A robot's wrist housing, split at z = 0, turns about the z axis in a fork with cheeks at z = ±21 and a root 29 mm from the axis, driven with up to 2 N m by a servo that this lower half must hold: its case spans x = -24 to 10, y = ±12 and z = ±11.5, with M2 threads at (-19, ±9) and 2 mm dowel holes at (-14, ±9) in its lower face. Below it a 16 mm fork boss meets an idler disc at z = -14.5, and three flat leads loop round that boss on their way to this servo, to the tool and to a second servo at x = 12 to 35, y = -6 to 17.2, z = ±6.05, whose plug is 4.2 x 2.9 mm. That servo turns the tool in a bearing 32 mm across from x = 44.5 to 51.5; the upper half is drawn down by 2.2 mm tapping screws at (38.6, 14.2), (36, -14.2) and (2, 18), and one piece is needed a year.

The servo pushes its whole torque into this half, so I let dowels carry it and screws only hold the case down. The two dowels stand 16.6 mm from the axis: 2 N m gives 60 N each. With 5.5 mm of each 2 mm dowel in nylon, that is 5.5 N/mm², which PA12 bears.

I sinter the piece, then ream the dowel holes to 1.96 mm and mill the bearing's seat to 31.95. The M2 heads clamp 4 mm of nylon under the tail, where the head is left solid.

Round the idler boss the opening is 24.8 mm wide, which leaves 4.4 mm all round for the leads. A 7 mm hole passes the second servo's plug toward the neck.

That servo's tail lies on a bumper in a round recess, which pushes it toward the upper half and takes out its play.

Round the three pilot holes stand 4 mm spigots, 1.2 mm high, that guide the upper half on. Outside, the head keeps within 28.3 mm of the axis and 20.5 mm of the split.

The part in FreeCAD (millimetres):

```python
"""Wrist idler half."""

from math import cos, radians, sin, sqrt
import FreeCAD as App
import Part
from FreeCAD import Vector

FAR = 200  # reach of a cut that runs right through
CLEAR = {2: 2.4}  # clearance hole of each screw
PILOT = {2.2: 1.75}  # pilot hole of each tapping screw
DOWEL_PRESS = 1.96
BUMPER_SET = 2.3
WALL = 2.2
SEAM = 0.5


class Servo:
    def __init__(self, length, width, height, nose, horn, horn_t, bumper):
        self.length, self.width, self.height, self.nose = length, width, height, nose
        self.horn, self.horn_t, self.bumper = horn, horn_t, bumper


SMALL = Servo(34, 24, 23, 10, 16, 2.5, 6)
MICRO = Servo(23.2, 12.1, 23, 6, 13, 2.5, 6)
HORN_GAP = 0.5
SERVO_PLAY = 0.25
CASE_GRIP = 4
IDLER_WAY = 4.4  # on the idler's side: width of the leads' way
HUB_OUTER, HUB_WIDTH, HUB_START, HUB_TAIL = 32, 7, 6.5, 12.5
SHOULDER_T = 1.5
SEAT_GRIP = 0.05  # the machined nylon seats are that much smaller than the bearings
WRIST_R, WRIST_SLOT, WRIST_BLOCK, NECK_D, NECK_END = 28.3, 21, 12.5, 40, 53
SEAM_SCREWS = [(38.6, 14.2), (36, -14.2), (2, 18)]  # x, y of the tapping screws
SEAM_BOSS = 6.4
SEAM_SOCKET, SEAM_PLAY = 4.5, 0.5  # the spigots' sockets and their play


def block(x, y, z):
    """A box between two values of each of x, y and z."""
    return Part.makeBox(x[1] - x[0], y[1] - y[0], z[1] - z[0], Vector(x[0], y[0], z[0]))


def rounds(axis, spots, d, span):
    """Cylinders along "x" or "z" over span, at spots given by the other two coordinates."""
    if axis == "x":
        bases, way = [Vector(span[0], u, v) for u, v in spots], Vector(1, 0, 0)
    else:
        bases, way = [Vector(u, v, span[0]) for u, v in spots], Vector(0, 0, 1)
    return [Part.makeCylinder(d / 2, span[1] - span[0], base, way) for base in bases]


def cut_all(shape, tools):
    for tool in tools:
        shape = shape.cut(tool)
    return shape


def both(size):
    return -size / 2, size / 2


def polar(r, angle):
    return Vector(r * cos(radians(angle)), r * sin(radians(angle)), 0)


def tail_of(servo):
    return servo.length - servo.nose


def horn_face(servo):
    return servo.height / 2 + HORN_GAP + servo.horn_t


def case_holes(servo):
    return [(5 - tail_of(servo), y) for y in both(servo.width - 6)]


def case_dowels(servo):
    return [(x + 5, y) for x, y in case_holes(servo)]


def wrist_body(wall=0):
    r, low, end = WRIST_R - wall, NECK_D / 2 + SEAM - wall, WRIST_BLOCK - wall
    depth = WRIST_SLOT - SEAM - wall

    # the corner between the arc and the flat is rounded
    corner = 12 - wall
    centre = Vector(-sqrt((r - corner) ** 2 - (low - corner) ** 2), corner - low, 0)
    outward = centre * (1 / centre.Length)
    middle = outward + Vector(0, -1, 0)
    middle.normalize()

    top = Vector(end, sqrt(r * r - end * end), 0)
    arc_end = outward * r
    flat_start = Vector(centre.x, -low, 0)
    flat_end = Vector(end, -low, 0)
    side = Part.Wire([
        Part.Arc(top, polar(r, 135), arc_end).toShape(),
        Part.Arc(arc_end, centre + middle * corner, flat_start).toShape(),
        Part.LineSegment(flat_start, flat_end).toShape(),
        Part.LineSegment(flat_end, top).toShape(),
    ])
    side.translate(Vector(0, 0, -depth))
    body = Part.Face(side).extrude(Vector(0, 0, 2 * depth))
    body = body.common(rounds("x", [(0, 0)], 59.4 - 2 * wall, both(FAR))[0])
    neck = rounds("x", [(0, 0)], NECK_D - 2 * wall, (0, NECK_END - wall))[0]
    return body.fuse(neck).removeSplitter()


def servo_room(servo):
    half_height = servo.height / 2 + SERVO_PLAY
    room = block((-tail_of(servo) - SERVO_PLAY, servo.nose + SERVO_PLAY),
                 both(servo.width + 2 * SERVO_PLAY), (-half_height, half_height))
    upright = [e for e in room.Edges if abs(e.CenterOfMass.z) < 0.1]
    return room.makeFillet(servo.width / 7, upright)


# x of the roll servo's middle, and x and y of the bumper on its tail
roll_x = NECK_END - (HUB_START + HUB_WIDTH + SHOULDER_T) - horn_face(MICRO)
back, front = (roll_x + v for v in both(MICRO.height))
bumper = (back + MICRO.bumper / 2 + 1.5, tail_of(MICRO) - MICRO.bumper / 2 - 1.5)


def roll_ribs():
    """Bearing housing, bulkhead behind the roll servo, which the leads pass at the servo's nose, and the block that holds its tail."""
    return [
        block((NECK_END - HUB_WIDTH - 2 * SHOULDER_T, NECK_END + 1), both(FAR), both(FAR)),
        block((back - 2, back + 2.5), (2 - MICRO.nose, FAR), both(FAR)),
        block((back - 2, front + 2), (HUB_TAIL, FAR), both(MICRO.width + 3.4)),
    ] + rounds("z", [bumper], MICRO.bumper + 3.5, both(FAR))


def pitch_seat(servo):
    """A pitch servo lies on the idler half: two screws hold its tail down, and two dowels take its torque."""
    bottom = -servo.height / 2
    return ([servo_room(servo).translated(Vector(0, 0, SERVO_PLAY))]
            + rounds("z", case_holes(servo), CLEAR[2], (-FAR, 0))
            + rounds("z", case_holes(servo), 4.3, (-FAR, bottom - CASE_GRIP))
            + rounds("z", case_dowels(servo), DOWEL_PRESS, (-FAR, 0)))


def head_opening(servo):
    """Opening in the head's flat for the fork's boss; the leads loop round the boss."""
    return rounds("z", [(0, 0)], servo.horn + 2 * IDLER_WAY, (-FAR, -servo.height / 2))


def roll_seat():
    """Pocket of the roll servo, with the recess for its bumper, and the seat of its bearing."""
    # z along the link and -x toward the link's +y
    place = App.Placement(Vector(roll_x, 0, 0),
                          App.Rotation(Vector(0, -1, 0), Vector(0, 0, -1), Vector(1, 0, 0), "ZXY"))
    return ([servo_room(MICRO).transformed(place.toMatrix())]
            + rounds("x", [(0, 0)], MICRO.horn + 1.5, (roll_x, roll_x + horn_face(MICRO)))
            + rounds("z", [bumper], MICRO.bumper + 0.6, (-MICRO.width / 2 - BUMPER_SET, 0))
            + rounds("x", [(0, 0)], HUB_OUTER - SEAT_GRIP, (NECK_END - SHOULDER_T - HUB_WIDTH, NECK_END - SHOULDER_T))
            + rounds("x", [(0, 0)], HUB_OUTER - 3.5, (NECK_END - 2 * SHOULDER_T - HUB_WIDTH - 0.1, NECK_END + 1)))


def wrist_link():
    """The link, complete below the seam."""
    # what is cut from the room is left standing in the link
    room = cut_all(wrist_body(WALL), rounds("z", SEAM_SCREWS, SEAM_BOSS, both(FAR)))
    room = room.cut(block((-FAR, -15), both(SMALL.width + 4), both(FAR)))  # holds the tail of the pitch servo
    room = cut_all(room, rounds("z", case_dowels(SMALL), 5.5, (-FAR, -SMALL.height / 2)))
    room = cut_all(room, roll_ribs())

    link = wrist_body().cut(room)
    link = cut_all(link, pitch_seat(SMALL))
    link = cut_all(link, head_opening(SMALL))
    link = cut_all(link, roll_seat())
    return cut_all(link, rounds("x", [(4.5, -12)], 7, (9, 16)))  # way for the roll servo's lead and its plug


def make_wrist_idler_half():
    """Spigots round the seam's screws guide the halves together; their play lets the milled seats line them up on the hub or bearing."""
    half = wrist_link().cut(block(both(2 * FAR), both(2 * FAR), (0, FAR)))
    for spigot in rounds("z", SEAM_SCREWS, SEAM_SOCKET - SEAM_PLAY, (0, 1.2)):
        half = half.fuse(spigot)
    half = cut_all(half, rounds("z", SEAM_SCREWS, PILOT[2.2], (-7, 2)))
    return half.removeSplitter()


result = make_wrist_idler_half()
Part.show(result)
```
